Fan, mains inlet and earth stud of a bench instrument all sit on one panel, which closes an opening in the plastic housing's back. Measure x from the instrument's middle, heights from the chassis pads, and depths forward from the panel's outer face.

- **Pads:** 11 mm across, M4 threads, at x −15 and 45, 10 deep.
- **Housing opening:** x −32.5 to 87.5, up to 84 high; the panel covers it from inside.
- **Fan:** 60 × 60 mm, centre (2, 53), screws on a 50 mm square, bore 57, hub 31. Fingers must stay out.
- **Inlet:** snaps into a 47.5 × 27.5 cut-out in 1.5 mm sheet, centre (59, 25). Allow 50 N on the plug.
- **Earth stud:** M4, pressed in at (66, 63).
- **Motor post:** 15 mm across, at x −39, 14 deep.

The panel must be earthed and carry the earth to the chassis. 2,000 are needed each year.

The inlet's snaps fix the sheet at 1.5 mm, and earthing asks for metal. Galvanised steel needs no paint, which would spoil the contacts. All openings are laser cut in the flat, then one bend makes the foot.

The panel is 124 mm wide and 90 high, so it laps the housing's opening by at least 1.5 mm at the sides and 6 mm at the top. The foot reaches 16 mm forward onto the two pads. Its left corner is cut off by 11 mm, as it would otherwise run into the motor post. That leaves 1.7 mm to the post. A cut of 9 mm would leave only 0.3 mm, which a casting's scatter and the screws' play can use up.

A pull of 50 N, 25 mm above the foot, bends the section through its screw holes: 1,250 N mm on 110 × 1.52² / 6 = 42 mm³ is 30 MPa on average. It will be higher round the two screws, which a pull test must show.

Over the fan, nine slots 4 mm wide keep fingers out. They open about 1,565 mm², but only 1,060 of that lies over the 1,800 mm² between the fan's hub and bore, so the air flow is to be tested.

The model, in build123d:

```python
"""Rear panel, as it stands in the instrument: z = 27 on the pads, y = 141 at the panel's outer face, +y to the rear."""

import math
from build123d import *

CUT = Mode.SUBTRACT


def four(x, y, about=(0, 0)):
    return [(about[0] + i * x, about[1] + j * y) for j in (-1, 1) for i in (-1, 1)]


WALL = 3
FOOT_H = 12
DECK_Z = FOOT_H + WALL
DECK_T = 10
PAD_H = 2
DECK_TOP = DECK_Z + DECK_T
BACK_Y, BACK_T, BACK_R, BACK_SPAN, BACK_TOP, BACK_FOOT, BACK_CORNER = 141, 1.52, 1.5, (-35, 89), 117, 16, 11  # its top stands inside the housing's rear wall, 6 above the opening
BACK_HOLES = [(-15, 131), (45, 131)]
PAD_TOP = DECK_TOP + PAD_H
FAN = (2, 80)
FAN_HOLES = four(25, 25)
GRILLE_W = 4
GRILLE_PITCH = 6
INLET = (59, 52)
INLET_CUT = (47.5, 27.5)
STUD = (66, 90)


def rear_panel_openings():
    """In x and z of the product."""
    with BuildSketch() as openings:
        for k in range(-4, 5):
            with Locations((FAN[0] + k * GRILLE_PITCH, FAN[1])):
                SlotOverall(round(2 * math.sqrt(27.5**2 - (k * GRILLE_PITCH) ** 2)), GRILLE_W, rotation=90)
        with Locations(*[(x + FAN[0], z + FAN[1]) for x, z in FAN_HOLES]):
            Circle(2.6)
        with Locations(INLET):
            RectangleRounded(*INLET_CUT, 1)
        with Locations(STUD):
            Circle(2)
    return openings.sketch


left, right = BACK_SPAN
with BuildPart() as panel:
    with BuildSketch(Plane.YZ.offset(left)):
        Polygon((BACK_Y - BACK_FOOT, PAD_TOP), (BACK_Y, PAD_TOP), (BACK_Y, BACK_TOP), (BACK_Y - BACK_T, BACK_TOP),
                (BACK_Y - BACK_T, PAD_TOP + BACK_T), (BACK_Y - BACK_FOOT, PAD_TOP + BACK_T), align=None)
    extrude(amount=right - left)
    for inset in (BACK_T, 0):
        fillet(panel.edges().filter_by(Axis.X).sort_by_distance((0, BACK_Y - inset, PAD_TOP + inset))[0], BACK_R + BACK_T - inset)
    with BuildSketch(Plane.XZ.offset(-BACK_Y)):
        add(rear_panel_openings())
    extrude(amount=BACK_T, mode=CUT)
    with BuildSketch(Plane.XY.offset(PAD_TOP)):
        Polygon((left, BACK_Y - BACK_FOOT), (left + BACK_CORNER, BACK_Y - BACK_FOOT), (left, BACK_Y - BACK_FOOT + BACK_CORNER), align=None)
        with Locations(*BACK_HOLES):
            Circle(2.25)
    extrude(amount=BACK_T, mode=CUT)

result = panel.part
```
